This piece joins a coil spring to the floating shell of a robotic mower. The spring stands on a seat, which is the datum for heights. It has 2.5 mm wire, is 23 mm across, and its top is at 30 mm. Its end coils must be held against pull.

The shell's soft socket snaps over an 11 mm ball centred at 45 mm. A rubber boot buttons over a flange 29 mm across, from 30 to 32.6 mm.

Lifting the mower by its shell may raise the piece by 4 mm, no further. The seat is 3 mm thick with a hole 15.2 mm across, flaring to 16.6 mm below. A 20 mm washer with a 3.5 mm thread-forming screw is available as a stop underneath. The piece leans up to 17° about a point at 11 mm. Allow 15 N sideways at the ball. It works outdoors; 120,000 a year.

Ball, spring holder and lift stop become one moulding in acetal, which slides well in the soft socket and takes a moulded thread.

Under the flange a collar takes the spring's end coils in a round thread with the wire's own pitch of 2.5 mm, so the spring screws in and can pull as well as push. An unscrewing core forms it. Two slides close round the ball. A piece that is round all over would turn with the core. The flange's top therefore has two ribs, 1 mm high and 2 mm thick at their ends, from the neck's flared foot out to 11 mm off the axis and in line with the slides' travel. They thicken to 2.2 mm at the foot, so that the slides draw off them freely. They join the foot over their whole height, as steel in a gap there would catch behind them when the slides open. The closed slides then hold the piece while the core unscrews, and the ribs stay inside the boot's lip.

A stem runs down through the seat to 7 mm below its top. The washer on its end therefore meets the seat's underside after 4 mm of lift. The stem is 7 mm thick at its foot and 7.9 mm at its root, and clears the hole at 17° of lean.

The neck under the ball is 7 mm across and cored, which keeps its wall near 2 mm. With 15 N at 9 mm it sees about 4 MPa. The ball ends in a flat on top, where the gate's mark touches nothing.

The part in build123d (millimetres):

```python
"""Post tip. A ball on a flange that is screwed onto the spring. Its stem hangs through the seat, where a washer stops it when the shell is pulled off."""

import math
from build123d import *

CUT = Mode.SUBTRACT
WALL = 3
DRAFT = 1
SEAT_Z = 105
POST_SPRING_D = 23
POST_SPRING_L = 30
BOOT_SEAT_D = 29
POST_COLLAR = 6
POST_LIFT = 4
POST_THREAD_L = 5  # the end coils of a post's spring screw into collars of seat and tip, whose round thread is 0.6 deep and has the wire as its pitch
BALL_D = 11
BALL_Z = 150
PILOT = {2.9: 2.3, 3.5: 2.8, 4.2: 3.3}


def tan(degrees):
    return math.tan(math.radians(degrees))


def outline(points):
    """A face with straight sides through (x, y) or (x, y, corner radius)."""
    with BuildSketch(mode=Mode.PRIVATE) as sketch:
        Polygon(*[p[:2] for p in points], align=None)
        for radius in {p[2] for p in points if len(p) > 2 and p[2]}:
            fillet([v for v in sketch.vertices() if any(len(p) > 2 and p[2] == radius and math.dist(p[:2], (v.X, v.Y)) < 1e-6 for p in points)], radius)
    return sketch.sketch.face()


def turned(profile, degrees=360):
    """A profile of (radius, z) or (radius, z, corner radius), turned about z."""
    return Solid.revolve(Plane.XZ * outline(profile), degrees, Axis.Z)


def peg(d, z0, z1, draft=DRAFT, bore=0):
    """A round boss or core pin that is d across at its free end z1 and widens toward its root z0."""
    high = abs(z1 - z0)
    return turned([(max(bore / 2 - high * tan(0.6), 0), z0), (d / 2 + high * tan(draft), z0), (d / 2, z1), (bore / 2, z1)])


TIP_Z = POST_SPRING_L
TIP_FLANGE = 2.6
STEM_FOOT = -WALL - POST_LIFT
RIB = 2
RIB_H = 1
RIB_R = 11  # the ribs end inside the boot's lip

coil, ball, cuff, mouth = POST_SPRING_D / 2, BALL_Z - SEAT_Z, BOOT_SEAT_D / 2, TIP_Z - POST_COLLAR
# By two ribs the mould's slides hold the piece while the core unscrews. The slides travel along y; one bar through the neck's foot forms both ribs and tapers toward its ends.
root, top = RIB / 2 + RIB_R * tan(DRAFT), TIP_Z + TIP_FLANGE + RIB_H
ribs = Solid.make_loft([Wire.make_polygon([(-x, y, TIP_Z + 1), (x, y, TIP_Z + 1), (x, y, z), (-x, y, z)])
                        for x, y, z in ((RIB / 2, -RIB_R, top + 0.1), (root, 0, top + 0.5), (RIB / 2, RIB_R, top + 0.1))], ruled=True)
with BuildPart() as tip:
    add(turned([(0, STEM_FOOT), (3.5, STEM_FOOT), (3.95, TIP_Z, 0.6), (coil, TIP_Z), (coil, TIP_Z - POST_THREAD_L), (coil + 0.5, mouth), (coil + 1.7, mouth), (coil + 1.8, TIP_Z),
                (cuff, TIP_Z), (cuff, TIP_Z + TIP_FLANGE), (5.9, TIP_Z + TIP_FLANGE + 0.3), (3.5, TIP_Z + 6), (3.5, ball), (0, ball)]))
    with Locations((0, 0, ball)):
        Sphere(BALL_D / 2, arc_size2=55, rotation=(0, 0, 90), align=Align.NONE)
    add(ribs)
    add([peg(PILOT[3.5] - 0.2, STEM_FOOT, STEM_FOOT + 17, 0.6), peg(2.8, ball + BALL_D, STEM_FOOT + 19, 0.55)], mode=CUT)

result = tip.part
```
